The frame of a hand crimper is also its fixed handle, gripped about 170 mm from the head. Measured from the contact's axis, with x along the handle, it holds a 10 mm long guide between two faces by four M3 screws at 14.3 mm radius (15 degrees, then every 90) and two 4 mm dowels at 11 mm (40 and 220 degrees). Spigots of 12.92 mm enter on the axis from both sides. A cam ring of 26.3 mm radius turns round the guide and stops on a 3 mm pin at (23, 9.8). A selector shaft at (69.5, -4.3) runs in both faces, with a 15.96 mm collar above and a 6.46 mm journal below. Beside it a 9.9 mm wide block holds a 2.5 mm pin that rises through the upper face at (84.3, -4.3). The block is held by an M3 countersunk screw through the upper face at (89.7, -6.8), and at its foot, which lies at y = -22.5, by another at x = 75.6 and a 4 mm pin at x = 66. A 30.6 mm dial on the selector shaft lies on the upper face and is read against a mark there. A rubber grip covers the handle beyond x = 112. A jam puts 85 N·m on the dowels. The frame may weigh 130 g; 4,000 are needed a year.

Two parallel faces 10 mm apart, joined along one edge, make a channel. I fold it from 2.5 mm aluminium 5052-H32, about 110 g; the same shape in steel would be over 300 g. A die trims and folds it, with an inside radius equal to the thickness and a relief notch where the fold begins.

The spine's inner face lies 22.5 mm from the axis, but the ring reaches 26.3 mm. The spine therefore starts only at x = 18.5, and the head is left as two open round cheeks.

Both cheeks are drilled and reamed in line after folding, since dowels and shaft cross both. The dowel holes are 0.02 mm under size, to grip. In a jam each carries 85,000 / (2 × 11 × 2) = 1.9 kN, or 230 MPa over 4 × 2.1 mm, past the dowel's chamfer, so the sheet should not be thinner. The pin beside the selector passes a 3 mm hole and does not touch the cheek. The finished channel is anodised.

The model, in CadQuery:

```python
"""Body."""

import cadquery as cq
from math import cos, dist, radians, sin

SHEET, BEND_R, INSIDE = 2.5, 2.5, 5
OUTSIDE = INSIDE + SHEET
CHEEK_R, SPINE_Y, SPINE_FROM = 23, -25, 18.5
SPINE_TO = 156  # the spine ends under the grip
FOLD_Y = SPINE_Y + SHEET + BEND_R
RELIEF = 2  # notch where the fold begins
CHEEK_EDGE = [(68.5, 20.5, 14), (96, 5.4, 20), (165, 5.4, 60), (212, -3.6, 2.5), (212, -10, 2.5), (180, FOLD_Y, 30)]  # its end lies under the grip
CHEEK_TAPER = 2
STOP_PIN = (23, 9.8)
STOP_D = 3
CHEEK_SCREW, SPINE_SCREW_X, SPINE_PIN_X, SPINE_PIN_D = (89.7, -6.8), 75.6, 66, 4
M3_CLEAR = 3.4
M3_SINK = 6.8
ARROW_TIP, ARROW_LONG, ARROW_BARB, MARK_DEEP = 53, 14, (3, 1.3), 0.3
BOLT_R, BOLT_ANGLE = 14.3, 15
SPIGOT_D = 13
PRESS = 0.02
DOWEL_D = 4
DOWEL_R = 11
DOWEL_ANGLE = 40
POST = (69.5, -4.3)
INDEX_R = 14.8
OIL_HOLE, CHEEK_HOLE_D = (15.3, 220), 3  # the index pin stands clear in a hole of the same size
COLLAR_D = 16
JOURNAL_D = 6.5


def polar(r, angle, about=(0, 0)):
    return about[0] + r * cos(radians(angle)), about[1] + r * sin(radians(angle))


BOLTS = [polar(BOLT_R, BOLT_ANGLE + 90 * k) for k in range(4)]
DOWELS = [polar(DOWEL_R, DOWEL_ANGLE + 180 * k) for k in range(2)]
INDEX, OIL = polar(INDEX_R, 0, POST), polar(*OIL_HOLE, POST)


def groove(a, b, z):
    """The V that an engraving cutter leaves from a to b on the face at z."""
    plane = cq.Plane(origin=(*a, z), xDir=(0, 0, 1), normal=(b[0] - a[0], b[1] - a[1], 0))
    return cq.Workplane(plane).polygon(4, 2 * MARK_DEEP).extrude(dist(a, b))


def cheek_block():
    notch = SPINE_FROM - RELIEF
    cheek = (
        cq.Workplane("XY", origin=(0, 0, -OUTSIDE))
        .moveTo(0, -CHEEK_R)
        .threePointArc((-CHEEK_R, 0), polar(CHEEK_R, 90 - CHEEK_TAPER))
        .polyline([c[:2] for c in CHEEK_EDGE] + [(SPINE_FROM, FOLD_Y)], includeCurrent=True)
        .threePointArc((SPINE_FROM - RELIEF / 2, FOLD_Y + RELIEF / 2), (notch, FOLD_Y))
        .lineTo(notch, -CHEEK_R)
        .close()
        .extrude(2 * OUTSIDE)
    )
    for x, y, r in [*CHEEK_EDGE, (notch, -CHEEK_R, 2)]:
        cheek = cheek.edges(cq.selectors.NearestToPointSelector((x, y, 0))).fillet(r)
    return cheek


def channel_envelope():
    """The body as if it were solid."""
    r = BEND_R + SHEET
    flat = OUTSIDE - r
    spine = (
        cq.Workplane("YZ", origin=(SPINE_FROM, 0, 0))
        .moveTo(FOLD_Y, OUTSIDE)
        .threePointArc(polar(r, 135, (FOLD_Y, flat)), (SPINE_Y, flat))
        .lineTo(SPINE_Y, -flat)
        .threePointArc(polar(r, 225, (FOLD_Y, -flat)), (FOLD_Y, -OUTSIDE))
        .close()
        .extrude(SPINE_TO - SPINE_FROM)
    )
    return spine.union(cheek_block())


ARROW = [((ARROW_TIP - back, POST[1] + side), (ARROW_TIP, POST[1])) for back, side in ((ARROW_LONG, 0), ARROW_BARB, (ARROW_BARB[0], -ARROW_BARB[1]))]

channel = (
    cq.Workplane("XY", origin=(0, SPINE_Y + SHEET, 0))
    .box(250, 60, 2 * INSIDE, centered=(False, False, True))
    .edges("|X and <Y")
    .fillet(BEND_R)
)
head_slot = cq.Workplane("XY", origin=(SPINE_FROM - 30, 0, 0)).box(60, 60, 2 * INSIDE)
body = channel_envelope().cut(channel).cut(head_slot)

top = cq.Workplane("XY", origin=(0, 0, OUTSIDE))
back = cq.Workplane("XZ", origin=(0, SPINE_Y, 0))

for places, d in (([(0, 0)], SPIGOT_D), (BOLTS, M3_CLEAR), (DOWELS, DOWEL_D - PRESS), ([STOP_PIN], STOP_D - PRESS), ([POST], JOURNAL_D)):
    body = body.copyWorkplane(top).pushPoints(places).hole(d)
for place, d in ((POST, COLLAR_D), (INDEX, CHEEK_HOLE_D), (OIL, CHEEK_HOLE_D)):
    body = body.copyWorkplane(top).pushPoints([place]).hole(d, SHEET)
for face, place in ((top, CHEEK_SCREW), (back, (SPINE_SCREW_X, 0))):
    body = body.copyWorkplane(face).pushPoints([place]).cskHole(M3_CLEAR, M3_SINK, 90, SHEET + 1)
body = body.copyWorkplane(back).pushPoints([(SPINE_PIN_X, 0)]).hole(SPINE_PIN_D, SHEET + 1)
for stroke in ARROW:  # the index that the dial is read by
    body = body.cut(groove(*stroke, OUTSIDE))

result = body
```
